Two bridges share the rails of a gantry. Under the front end of each, this piece takes the blows, both from the other bridge and from a fixed stop. Measure from the bridge's centreline and underside.

- The bridge is a steel box 150 mm wide. Its corners are rounded to 14 mm, so only the middle 122 mm of its underside is flat.
- Outer side: a fixed buffer strikes the piece 75 mm from the centreline, flush with the bridge's side.
- Inner side: the piece carries a buffer 45 mm long, with an M12 stud 12 mm long. The buffer's free end must stand 385 mm from the centreline.
- Both buffer axes lie 32 mm below the underside. Their flat faces are 36 mm across.
- Each blow is up to 13 kN along the axis.
- Yearly need: 24.

One straight bar can serve both sides: its outer end is struck, and its inner end holds the buffer. The length follows as 385 − 45 + 75 = 415 mm.

The section comes from the buffers. An axis 32 mm below the bridge, plus 18 mm for half the flat face, gives 50 mm of height. A width of 40 mm covers the 36 mm face with 2 mm to spare on each side.

I use S235 flat bar, sawn and welded along the 122 mm where the bridge's underside is flat. The outer 14 mm lies under the rounded corner, and the inner 279 mm stands free. The push runs 7 mm below the bar's own middle, so the stress there is 13,000 / 2,000 + 13,000 × 7 / 16,700 = 12 N/mm².

The only machining is a blind M12 hole in the inner end, 16 mm deep for the 12 mm stud, tapped before welding while the bar is easy to hold.

The part in build123d (millimetres):

```python
"""Bumper bar, the way up it is fitted.

The origin is the middle of its lower face. The bridge's centreline lies at x = 132.5 and its underside at z = 50; the inner end is at -x.
"""

import math
from collections import namedtuple
from build123d import *

UP, DOWN, OUT, IN, BACK, FRONT = (Vector(v) for v in ((0, 0, 1), (0, 0, -1), (1, 0, 0), (-1, 0, 0), (0, 1, 0), (0, -1, 0)))
STANDING = (Align.CENTER, Align.CENTER, Align.MIN)
COARSE = {4: 0.7, 5: 0.8, 6: 1, 8: 1.25, 10: 1.5, 12: 1.75, 16: 2}
Tube = namedtuple("Tube", "w h wall r length")
Slab = namedtuple("Slab", "length width thick")
Holes = namedtuple("Holes", "kind d points way depth through pitch")


def tapped(d, points, way, depth, through=True, pitch=None):
    return Holes("tap", d, points, way, depth, through, pitch or COARSE[d])


DEPTH = 2500
CAP_THICK = 5
BUFFER = 45
BUFFER_STUD = 12
SADDLE = Slab(530, 140, 15)
BRIDGE = Tube(150, 150, 5, 14, DEPTH + SADDLE.width - 2 * CAP_THICK)
CLOSEST = 770  # between the bridges' centrelines when their buffers meet
BUMPER = Slab(CLOSEST / 2 - BUFFER + BRIDGE.w / 2, 40, 50)
BUMPER_RISE = 18
BUMPER_HOLES = [tapped(12, [(-BUMPER.length / 2, 0, BUMPER_RISE)], OUT, BUFFER_STUD + 4, False)]


def boss(d, length, points=((0, 0, 0),), way=UP, mode=Mode.ADD):
    with Locations(*(Plane(p, z_dir=way) for p in points)):
        Cylinder(d / 2, length, align=STANDING, mode=mode)


def bore(d, length, points=((0, 0, 0),), way=UP):
    boss(d, length, points, way, Mode.SUBTRACT)


def drill(table):
    for holes in table:
        if holes.kind == "lead":
            with Locations(*(Plane(p, z_dir=holes.way) for p in holes.points)):
                Cone(holes.d / 2 + holes.depth * math.tan(math.radians(30)), holes.d / 2, holes.depth, align=STANDING, mode=Mode.SUBTRACT)
        else:
            bore(holes.d, holes.depth, holes.points, holes.way)


size = BUMPER
table = BUMPER_HOLES
corner = 0
cut = ()

with BuildPart() as part:
    with BuildSketch() as sketch:
        Rectangle(size.length, size.width)
        if corner:
            fillet(sketch.vertices(), corner)
    extrude(amount=size.thick)
    for d, points in cut:
        bore(d, size.thick, points)
    drill(table)

result = part.part
```
